Each side plate of an underwater vehicle needs lift at its nose, at least 0.35 kg a side at 150 m. The datum is the centre of the plate's nose arc, which has 125 mm radius; x runs ahead, z up.

The float lies against the plate's inner face and must stay inside the arc. Behind it a bulkhead's face stands at x 8. Three 10 mm pins stand out from the plate, on a 113 mm radius at 19°, 43° and 67° above the horizontal; their 18 mm heads hold the float.

A camera bracket runs alongside, 59 mm from the plate, between z 6 and 26. Its screw heads stand out further and reach up to z 16. A key has to get to them, so keep that level free.

One shape should serve both sides: 80 pieces a year.

Lift comes from volume, so the float fills the room that its neighbours leave. I rout it from a slab of cross-linked PVC foam of 200 kg/m³, rated for 150 m. A flat slab with through holes has no hand, so the same piece fits either side.

- The outer arc has 123 mm radius, 2 mm inside the plate's edge.
- The back stands 0.5 mm clear of the bulkhead.
- The underside is at z 17, just above the bracket's screw heads, so a key passes below.
- The thickness is 56 mm, which leaves 3 mm to the bracket.

That makes about 0.48 litres, and at 0.8 kg of lift a litre about 0.39 kg.

The pin holes are 10.4 mm, for an easy fit on 10 mm pins, with nearly 5 mm of foam outside them. The outline's corners are rounded to 6 mm, as sharp foam edges crumble.

The model, in CadQuery:

```python
"""Nose float.

x runs ahead from the side plate's stern edge, y up from its lower edge, and z through the float's thickness.
The brief's datum, the centre of the nose arc, is NOSE, at (325, 125); the brief's z is y here.
"""

import math
import cadquery as cq


def polar(radius, angle, centre=(0, 0)):
    return centre[0] + radius * math.cos(math.radians(angle)), centre[1] + radius * math.sin(math.radians(angle))


LENGTH, HEIGHT, SHEET = 450, 250, 12
NOSE_R = HEIGHT / 2
NOSE = (LENGTH - NOSE_R, NOSE_R)
FRONT_X = 327
FLOAT_EDGE = 6
NOSE_FLOAT_R, NOSE_FLOAT_Z, NOSE_FLOAT_W = 123, 142, 56
FLOAT_PIN_HOLE = 10.4
FLOAT_PINS = [polar(113, 19 + 24 * k, NOSE) for k in range(3)]

quadrant = (
    cq.Workplane("XY")
    .box(HEIGHT, HEIGHT, NOSE_FLOAT_W, centered=False)
    .translate((FRONT_X + SHEET / 2 + 0.5, NOSE_FLOAT_Z, 0))
)

result = (
    cq.Workplane("XY")
    .moveTo(*NOSE)
    .circle(NOSE_FLOAT_R)
    .extrude(NOSE_FLOAT_W)
    .intersect(quadrant)
    .edges("|Z")
    .fillet(FLOAT_EDGE)
    .faces(">Z")
    .workplane(origin=(0, 0, 0))
    .pushPoints(FLOAT_PINS)
    .hole(FLOAT_PIN_HOLE)
)
```
